Wires come out of a tube in the middle of a robot joint and go on to plugs on a circuit board. They need a fixed point, so that the joint's twisting never reaches the plugs. Design a bracket to which they can be tied.

It is held by an M3 pan head screw, head 5.6 mm across, 37 mm from the joint's axis. The wires should be tied about 16 mm from the axis. Heights are from the board: the tube's mouth is at 8.5 mm; a turning disc, 36 mm across, reaches up to 3 mm; its hub, 21 mm across, up to 7 mm. A cable tie must pass under the bracket without touching the disc. The bundle is up to 4 mm thick and pulls with 5 N at most, in any direction. We need 2,000 a year, as the base uses one too.

The tie point hangs over a turning disc, so the bracket has to step up and reach inward. A strip 6 mm wide and 0.8 mm thick is bent twice. It rises 9 mm, about level with the tube's mouth, and leaves 6 mm above the disc for the tie. It ends 13 mm from the axis, outside the hub.

The tie sits in a waist 21 mm from the screw, where a notch 3 mm wide and 1 mm deep on each side keeps it from sliding. Corners there have 0.4 mm radii. The riser stands 3.8 mm from the screw's centre, just far enough for the head and the bend's inner radius.

A 5 N pull at the tie, in its worst direction, bends the foot beside the screw head with about 170 MPa, which 304 stainless bears without setting. It is laser cut and bent, and needs no coating.

The model, in FreeCAD:

```python
"""Large cable bracket."""

import FreeCAD as App
import Part
from FreeCAD import Vector

BRACKET_T, BRACKET_W, BRACKET_RISE, BRACKET_FOOT = 0.8, 6, 9, 4.6  # of the cable brackets
TIE_NOTCH = (3, 1)
tie_x = -21  # from the cable bracket's screw


def rounded_path(corners):
    """Edges through (point, radius) corners; the rounded ones are right angles."""
    edges = []
    start = corners[0][0]
    for (before, _), (corner, r), (after, _) in zip(corners, corners[1:], corners[2:]):
        if r == 0:
            edges.append(Part.LineSegment(start, corner).toShape())
            start = corner
            continue
        u = (before - corner).normalize()
        v = (after - corner).normalize()
        first, last = corner + u * r, corner + v * r
        middle = corner + (u + v) * r - (u + v).normalize() * r
        edges.append(Part.LineSegment(start, first).toShape())
        edges.append(Part.Arc(first, middle, last).toShape())
        start = last
    edges.append(Part.LineSegment(start, corners[-1][0]).toShape())
    return edges


def bracket_plan(tie, height):
    """A strip with the screw hole at the origin and a waist for the cable tie."""
    side = BRACKET_W / 2
    waist = side - TIE_NOTCH[1]
    near, far = tie + TIE_NOTCH[0] / 2, tie - TIE_NOTCH[0] / 2
    half = [(0, side, 0), (near, side, 0.4), (near, waist, 0.4),
            (far, waist, 0.4), (far, side, 0.4), (tie - TIE_NOTCH[0], side, 0.4)]
    outline = half + [(x, -y, r) for x, y, r in reversed(half)]
    edges = rounded_path([(Vector(x, y, 0), r) for x, y, r in outline])
    edges.append(Part.Arc(Vector(0, -side, 0), Vector(side, 0, 0), Vector(0, side, 0)).toShape())
    strip = Part.Face(Part.Wire(edges)).extrude(Vector(0, 0, height))
    return strip.cut(Part.makeCylinder(3.2 / 2, height))


t, end, riser = BRACKET_T, tie_x - BRACKET_W, -BRACKET_FOOT
profile = [
    (BRACKET_W, 0, 0),
    (BRACKET_W, t, 0),
    (riser + t, t, t),
    (riser + t, BRACKET_RISE + t, 2 * t),
    (end, BRACKET_RISE + t, 0),
    (end, BRACKET_RISE, 0),
    (riser, BRACKET_RISE, t),
    (riser, 0, 2 * t),
    (BRACKET_W, 0, 0),
]
path = rounded_path([(Vector(x, -BRACKET_W, z), r) for x, z, r in profile])
bracket = Part.Face(Part.Wire(path)).extrude(Vector(0, 2 * BRACKET_W, 0))
bracket = bracket.common(bracket_plan(tie_x, 2 * BRACKET_RISE)).removeSplitter()

result = bracket
Part.show(result)
```
